Four nested coil springs balance a robot's arm. A plate on the end of a pull rod must compress them together and keep them concentric.

- Outside / inside diameters: 232/192, 182/150, 140/114 and 104/84 mm. All four have the same fitted length.
- At the far end, each smaller spring rests 5 mm further away than the next larger one.
- Largest forces, from outer to inner: 9.5, 6.2, 4.3 and 2.7 kN.
- The rod has a 40 mm shoulder, then a 24 mm shank 56 mm long, threaded for an M24 nut 21.5 mm high.
- The plate moves in a bore of 244 mm and must not touch it.
- The load cycles with every lean of the arm. 60 a year.

Equal springs whose far seats step by 5 mm need the same steps here. So the plate rises toward its middle in four 5 mm steps, which also do the centring.

The steps are 190, 148, 112 and 82 mm across, each 2 mm smaller than the inside of the spring round it. The three larger ones are also wide enough to seat the next smaller spring fully. Chamfers lead the coils on.

The outer flange is 232 mm across and 12 mm thick, and clears the bore by 6 mm. In the middle the plate is 32 mm thick, which leaves 24 mm of shank for the nut. The 22.7 kN bends it most at the edge of the nut that holds it, where the four forces times their levers give about 80 MPa. C45 bears that in repeated loading.

All steps are round about one axis, so the part is turned, with a 24.5 mm bore for the shank.

The part in OpenSCAD (millimetres):

```openscad
// Balancer piston.

$fn = 240;

SPRINGS = [[20, 232], [16, 182], [13, 140], [10, 104]];  // wire, outside; from the outer spring to the core
SPRING_STEP = 5;
PISTON_T = 12;
PISTON_D = 232;
PISTON_BORE = 24.5;
SPRING_SEATS = [for (k = [0 : len(SPRINGS)]) PISTON_T + k * SPRING_STEP];

// Profile corners: diameter, height, chamfer
PISTON_STEPS = [
    for (k = [0 : len(SPRINGS) - 1])
        let (d = SPRINGS[k][1] - 2 * SPRINGS[k][0] - 2, z = SPRING_SEATS[k])
            each [[d, z, 0], [d, z + SPRING_STEP, 1]]
];
PISTON_PROFILE = [
    [PISTON_BORE, 0, 0.5],
    [PISTON_D, 0, 4],
    [PISTON_D, PISTON_T, 1],
    each PISTON_STEPS,
    [PISTON_BORE, SPRING_SEATS[len(SPRINGS)], 0.5]
];

function unit(v) = v / norm(v);

// The closed outline through corners that are sharp or chamfered.
module half_section(profile) {
    n = len(profile);
    points = [for (c = profile) [c[0] / 2, c[1]]];
    polygon([
        for (k = [0 : n - 1])
            let (
                p = points[k],
                c = profile[k][2],
                back = unit(points[(k + n - 1) % n] - p),
                on = unit(points[(k + 1) % n] - p)
            )
                each (c > 0 ? [p + back * c, p + on * c] : [p])
    ]);
}

module turned(profile) {
    rotate_extrude() half_section(profile);
}

turned(PISTON_PROFILE);
```
